Two joints of a robot arm end their travel on rubber buffers. One block design should carry the buffers at both places, 600 blocks a year.

Datum: centre of the machined pad under the block, with y along the push. Each pad has four M12 threads at x ±27, y ±17, at least 20 mm deep, and a pressed Ø20 pin in the middle that stands 15 mm proud. The buffers are Ø60 × 40 with an M10 stud 18 mm long. Their centre lies 42 mm above the pad, and their seat 30 mm from the middle in y. One joint needs a buffer on both sides, the other on one side only. The harder stop pushes with 47 kN along y when its drive leans on it with peak torque, and a buffer that takes its full 0.7 kJ in a hit pushes with 85 kN. Nothing may rise over 80 mm from the pad. The blocks are in the open, in reach of coolant.

The load is high and the shape can be simple, so I saw the block from 80 × 60 bright C45 bar, mill the sawn end that stands on the pad, and otherwise only drill and ream it: 80 × 60 × 74 mm. The 60 mm puts the buffers where they belong, and 80 × 74 backs their whole face. Both sides are threaded for a buffer, so one part serves both joints. The block is painted against the coolant, except its foot and its holes.

At 42 mm height, the 85 kN of a hit tips the block with 3,570 Nm. The two screws on the far side act 47 mm from the tipping edge. Even alone they carry 3,570 / (2 × 0.047) = 38 kN each, under four fifths of the proof load of an M12 of class 8.8. Their heads are sunk 12 mm, clear of anything that passes.

Screws should not take the shear. The pin does: 47,000 / 314 = 150 MPa under the drive, and 85,000 / 314 = 271 MPa in a hit. The ISO 2338 pin now drawn in the pads is soft and would yield in shear at about 200 MPa, so I ask the designer of the pads for a hardened one of the same size and fit, before the arm is built. Hardened right through to 550 HV or more, it yields only above 700 MPa, over twice the stress of a hit. Its hole ends well below the stud holes, and those stop short of each other in the middle.

The part in build123d (millimetres):

```python
"""Stop block."""

import math
from collections import namedtuple
from build123d import *

LEAD = 1
FIT = 0.02  # clearance of the hole that slides over a dowel, on its diameter
TIGHT = 0.03
PITCH = {4: 0.7, 5: 0.8, 6: 1, 8: 1.25, 10: 1.5, 12: 1.75, 16: 2}
CLEAR = {4: 4.5, 5: 5.5, 6: 6.6, 8: 9, 10: 11, 12: 13.5, 16: 17.5}
SPOT = {4: 8, 5: 10, 6: 11, 8: 15, 10: 18, 12: 20, 16: 26}
DOWELS = {6: 16, 8: 20, 20: 30}  # ISO 2338 by diameter: length; the 20 must become a hardened pin
DRILL_POINT = 140
STUD = 18
BLOCK, BLOCK_HOLES, BLOCK_SEAT, BUFFER_AT, SHEAR_DOWEL = (80, 60, 74), (27, 17), 62, 42, 20  # four M12 hold a block down, and a dowel takes the shear
VIEWS = {"X": Plane.YZ, "Y": Plane.XZ, "Z": Plane.XY}
ORIGIN = Location()


def view(axis, level):
    """The sketch plane across an axis, at that coordinate."""
    return VIEWS[axis[-1]].offset(-level if axis[-1] == "Y" else level)


def point(axis, at, level):
    return view(axis, level).from_local_coords((*at, 0))


def sign(side):
    return -1 if side[0] == "-" else 1


def toward(side):
    return Vector(*(sign(side) * (side[-1] == axis) for axis in "XYZ"))


def polar(radius, angle, centre=(0, 0)):
    return centre[0] + radius * math.cos(math.radians(angle)), centre[1] + radius * math.sin(math.radians(angle))


def corners(u, v, centre=(0, 0)):
    return [(centre[0] + a * u, centre[1] + b * v) for a, b in ((1, 1), (-1, 1), (-1, -1), (1, -1))]


def outline(*points):
    """A polygon; a third number rounds that corner."""
    with BuildSketch() as sketch:
        Polygon(*[p[:2] for p in points], align=None)
        for u, v, radius in (p for p in points if len(p) > 2 and p[2]):
            fillet(sketch.vertices().sort_by_distance((u, v, 0))[0], radius)
    return sketch.sketch


def slab(axis, sketch, start, end, draft=0, edge=0):
    """A sketch extruded along an axis from one coordinate to another, with draft and a rounded far edge."""
    with BuildPart() as part:
        extrude(sketch, abs(end - start), dir=(0, 0, 1), taper=draft)
        if edge:
            fillet(part.faces().filter_by(Plane.XY).group_by(Axis.Z)[-1].edges(), edge)
    solid = part.part if (end > start) == (axis[-1] != "Y") else part.part.mirror(Plane.XY)
    return solid.moved(view(axis, start).location)


def drum(axis, *profile, centre=(0, 0)):
    """A profile of (radius, coordinate, corner radius) revolved about an axis."""
    flip = -1 if axis[-1] == "Y" else 1
    section = outline(*[(p[0], flip * p[1], *p[2:]) for p in profile])
    with BuildPart() as part:
        revolve(section.moved(Plane.XZ.location), Axis.Z)
    return part.part.moved(view(axis, 0).location * Pos(*centre))


Pocket = namedtuple("Pocket", "name side level top outline cutter frame", defaults=(20, ORIGIN))
Seat = namedtuple("Seat", "name side level at d depth cored above lead frame", defaults=(0, 0, LEAD, ORIGIN))
Holes = namedtuple("Holes", "name side level points d depth through tap thread spot above ream frame", defaults=(False, 0, 0, 0, 0, False, ORIGIN))


def bolted(name, side, level, points, size, depth, above=0, frame=ORIGIN):
    """Clearance holes right through; above: the depth of their counterbores."""
    return Holes(name, side, level, points, CLEAR[size], depth, True, spot=SPOT[size] if above else 0, above=above, frame=frame)


def tapped(name, side, level, points, size, thread, wall=0, frame=ORIGIN, spot=0, above=0):
    """Tapped holes: blind, or drilled through a wall."""
    core = round(size - PITCH[size] + 0.001, 1) if size != 12 else 10.2
    return Holes(name, side, level, points, core, wall or thread + math.ceil(2 * PITCH[size]), bool(wall), size, thread, spot, above, frame=frame)


def doweled(side, level, at, size=8, pressed=False, wall=0, frame=ORIGIN):
    """The reamed hole of a dowel, which is pressed into one piece and slides into the other; blind, or through a wall."""
    return Holes("dowel hole", side, level, [at], size - TIGHT if pressed else size + FIT, wall or DOWELS[size] / 2 + 2 * (not pressed), bool(wall), ream=True, frame=frame)


def removed(cut):
    """The solids that a feature takes away."""
    if isinstance(cut, Pocket):
        return [slab(cut.side, cut.outline, cut.level, cut.top).moved(cut.frame)]
    r = cut.d / 2
    if isinstance(cut, Seat):
        mouth = [(r, -cut.lead), (r + cut.lead + cut.above, cut.above)] if cut.lead else [(r, cut.above)]
        profile, points = [(0, -cut.depth), (r, -cut.depth), *mouth, (0, cut.above)], [cut.at]
    else:
        end, points = cut.depth + cut.through, cut.points
        profile = [(0, -end - (0 if cut.through else r / math.tan(math.radians(DRILL_POINT / 2)))), (r, -end)]
        if cut.tap and cut.thread < cut.depth:
            profile += [(r, -cut.thread), (cut.tap / 2, -cut.thread)]
        elif cut.tap:
            profile = [(0, -end), (cut.tap / 2, -end)]
        r, top = profile[-1][0], cut.above + (0 if cut.spot else 1)
        profile += [(r, 0), (cut.spot / 2, 0), (cut.spot / 2, top), (0, top)] if cut.spot else [(r, top), (0, top)]
    shape = drum("Z", *profile)
    return [shape.moved(cut.frame * facing(cut.side, p, cut.level)) for p in points]


def facing(side, at, level, turn=0):
    """A place on a face: z points out of it, x along the first axis of its sketch."""
    return Plane(point(side, at, level), VIEWS[side[-1]].x_dir, toward(side)).location * Rot(0, 0, turn)


def machine(cuts):
    """Takes the features off the part that is being built: faces and seats one by one, then the holes."""
    for cut in cuts:
        if not isinstance(cut, Holes):
            add(removed(cut), mode=Mode.SUBTRACT)
    if holes := [solid for cut in cuts if isinstance(cut, Holes) for solid in removed(cut)]:
        add(holes, mode=Mode.SUBTRACT)


def block_ring(centre=(0, 0), angle=0):
    return [polar(v, angle + 90, polar(u, angle, centre)) for u, v in corners(*BLOCK_HOLES)]


STOP_BLOCK_CUTS = [bolted("screws", "+Z", BLOCK_SEAT, block_ring(), 12, BLOCK_SEAT, BLOCK[2] - BLOCK_SEAT), doweled("-Z", 0, (0, 0), SHEAR_DOWEL),
                   *(tapped("buffer stud", side, sign(side) * BLOCK[1] / 2, [(0, BUFFER_AT)], 10, STUD + 2) for side in ("+Y", "-Y"))]

with BuildPart() as block:
    with BuildSketch():
        Rectangle(*BLOCK[:2])
    extrude(amount=BLOCK[2])
    machine(STOP_BLOCK_CUTS)

result = block.part
```
